- Job: gives a guide rail a straight seat on the beam of a panel gantry. The beam is a welded steel tube that isn't machined itself.
- Datum: the rail's centreline, which runs level.
- Beam: vertical wall 8 mm thick. The tube's nearest edge is 15 mm from the centreline. Its corners have a radius of 12 mm, so the flat of the wall ends 3 mm from the centreline on that side.
- Rail: 23 mm wide, 2,660 mm long, with 45 M6 screws at 60 mm pitch. Its base must lie 10 mm off the wall.
- Guide blocks run along the rail. They are 70 mm wide, and their undersides pass 5.5 mm above the rail's base.
- Load at one block, 84 mm long, in an emergency stop: 4.3 kN down across the rail, or 3.1 kN up.
- The beam's two rails must be parallel.
- Number: 120 a year.

Welding pulls a tube out of straight, so the seat has to be cut afterwards. I weld on a flat steel bar, 30 mm wide and 20 mm thick, and mill it in place. S235 welds to the tube without trouble. The bar's outer 12 mm stand over the tube's rounded corner, so the weld on that side fills the groove between the two; the other side gets a plain fillet.

Milling takes the face down to 10 mm and leaves a shoulder 3.5 mm wide and 4 mm high along the lower edge. The rail is pressed against it, so the cutter's path makes the rail straight and no fitter has to align it. The shoulder also carries the downward load: 4,300 N over 84 x 4 mm is 13 MPa. Upward load is left to the clamping of the screws, so they are of class 12.9 and tightened to 13 N m. Each then clamps with about 11 kN and holds 1.6 kN at a friction of 0.15. The stiff rail spreads a block's load over at least three of them: 4.9 kN against 3.1 kN.

The shoulder can't be much higher, because the blocks pass over it with 1.5 mm to spare. A welded tube of this length can bow by more than that, so the shoulder's top is milled in the same set-up as the seat, down to 4 mm above it. The bar has 6 mm to spare there, so the cutter still reaches the top where the tube falls back. The 45 M6 threads go through the full 10 mm and are cut after welding, in line with the milled seat.

The model, in build123d:

```python
"""Rail pad, lying on its back: x runs along the rail's centreline, y up the beam's wall, and z out from the wall, which is at z = 0."""

from build123d import *

X, Y, Z = Vector(1, 0, 0), Vector(0, 1, 0), Vector(0, 0, 1)
CUT = Mode.SUBTRACT
RAIL = {15: (15, 15, 11, 4.5, 7.5, 5.3), 20: (20, 17.5, 14.6, 6, 9.5, 8.5), 25: (23, 22, 16.6, 7, 11, 9)}  # width, height, waist, hole, counterbore and its depth
RAIL_PITCH = 60
X_RAIL_L = 2660
PAD_T = 10
RAIL_PAD_W = 30
PAD_SHOULDER = 4


def at(x, y, z, up=Z, along=None):
    """A place whose z points up and whose x points along."""
    return Plane((x, y, z), x_dir=along or (Y if up.X else X), z_dir=up).location


def row(length, pitch, end=6):
    """Holes at a pitch, centred on a length."""
    count = int((length - 2 * end) // pitch) + 1
    return [(i - (count - 1) / 2) * pitch for i in range(count)]


def block(x0, x1, y0, y1, z0, z1, mode=Mode.ADD):
    with Locations(((x0 + x1) / 2, (y0 + y1) / 2, (z0 + z1) / 2)):
        Box(abs(x1 - x0), abs(y1 - y0), abs(z1 - z0), mode=mode)


def slab(length, width, z0, z1, r=0, mode=Mode.ADD, on=Plane.XY, centre=(0, 0)):
    with BuildSketch(on.offset(z0)) as outline:
        with Locations(centre):
            RectangleRounded(length, width, r) if r else Rectangle(length, width)
    extrude(outline.sketch, z1 - z0, dir=on.z_dir, mode=mode)


def rod(d, z0, z1, *places, mode=Mode.ADD):
    """A cylinder from z0 to z1 on the axis of each place."""
    with Locations(*[p * Pos(0, 0, (z0 + z1) / 2) for p in places or [Pos()]]):
        Cylinder(d / 2, abs(z1 - z0), mode=mode)


def holes(places, d, depth):
    rod(d, -depth, 0, *places, mode=CUT)


with BuildPart() as pad:
    slab(X_RAIL_L, RAIL_PAD_W, 0, PAD_T + PAD_SHOULDER)
    block(-X_RAIL_L, X_RAIL_L, -RAIL[25][0] / 2, RAIL_PAD_W, PAD_T, PAD_T + PAD_SHOULDER, CUT)
    holes([at(x, 0, PAD_T) for x in row(X_RAIL_L, RAIL_PITCH)], 6, PAD_T)

result = pad.part
```
